- Purpose: keep two electrode rolls and their bare tabs from touching the metal can of an LFP cell, while electrolyte can still reach the rolls from below.
- Datum: top of the bottom spacer, at the can's centre.
- Rolls: side by side and taped, 170.2 x 54.7 mm together. Each roll has round ends of 13.6 mm radius.
- Tabs and connectors: live metal up to 130.7 mm high, and up to 27.1 mm from the middle plane, at the tabs' roots.
- Insulator on top: moulded PP, 170.6 x 55 mm, corners R2.5. Its plate starts at 133.2 mm; pads below the plate, down to 123.7 mm, offer side faces for joining.
- Spacer: 4 mm holes at x = 0, ±25 and ±50, y = ±14. No hole may open straight through to the can's floor.
- Can: 172.2 x 58.4 mm inside, slid on last. The rolls need its spare depth for swelling.
- It sees the cell's nominal 3.2 V, in electrolyte, for 15 years.
- Volume: 2,000,000 a year.

At 3.2 V a thin film insulates well enough, and any extra thickness would take depth that the rolls need for swelling. I use 0.1 mm PP, which stands the electrolyte and can be hot-welded to the PP insulator.

The film is die-cut as a flat cross, and its four sides are folded up round the rolls. This needs no side seams. Each side stops 2.5 mm short of the corner, where the insulator's own corner begins to curve. The open slits are harmless, because the rolls' round ends stay about 4 mm away from them.

Inside, the bag measures 170.6 x 55 mm, the insulator's size, so the film lies flat against it for welding. The sides are 133.2 mm high. They pass the tabs and connectors and end at the insulator's plate.

Twelve 4 mm holes in the floor let electrolyte in. They sit at x = ±12.5, ±37.5 and ±62.5, each 12.5 mm along from the nearest spacer hole. That leaves 8.5 mm sideways between the edges of a bag hole and the nearest spacer hole, so none line up.

The model, in OpenSCAD:

```openscad
// Insulating bag. A cross of film, folded up on its four sides.

$fn = 96;

HEIGHT = 140;
FILM = 0.1;
PATCH_T = 0.5;
BASE_T = 1;
CAN_Z = 2 * FILM;
LID_TOP = HEIGHT - PATCH_T - FILM;
LID_T = 3;
LID_Z = LID_TOP - LID_T;
PLATE_T = 1.5;
PLATE_Z = LID_Z - PLATE_T;
// inside sizes
BAG_W = 170.6;
BAG_D = 55;
BAG_R = 1;
BAG_CORNER = 2.5;
SPACER_T = 0.5;
SPACER_HOLE = 4;
BAG_GRID = [25, 28, 6, 2];  // x pitch, y pitch, columns, rows
BAG_Z = CAN_Z + BASE_T + SPACER_T;
BAG_H = PLATE_Z - BAG_Z;
eps = 0.01;

// Upright rectangle on the x axis, with its two lower corners rounded
module round_bottom(width, height, r) {
    hull() {
        for (side = [-1, 1])
            translate([side * (width / 2 - r), r])
                circle(r);
        translate([-width / 2, 2 * r])
            square([width, height - 2 * r]);
    }
}

// Strip of film with both ends folded up
module folded_strip(span, length) {
    linear_extrude(length, center = true)
        difference() {
            round_bottom(span + 2 * FILM, BAG_H, BAG_R + FILM);
            translate([0, FILM])
                round_bottom(span, BAG_H, BAG_R);
        }
}

module grid(dx, dy, nx, ny) {
    for (i = [0 : nx - 1], j = [0 : ny - 1])
        translate([(i - (nx - 1) / 2) * dx, (j - (ny - 1) / 2) * dy, 0])
            children();
}

difference() {
    union() {
        rotate([90, 0, 90])
            folded_strip(BAG_D, BAG_W - 2 * BAG_CORNER);
        rotate([90, 0, 0])
            folded_strip(BAG_W, BAG_D - 2 * BAG_CORNER);
    }
    // electrolyte reaches the rolls from below
    grid(BAG_GRID[0], BAG_GRID[1], BAG_GRID[2], BAG_GRID[3])
        translate([0, 0, -eps])
            cylinder(h = FILM + 2 * eps, r = SPACER_HOLE / 2);
}
```
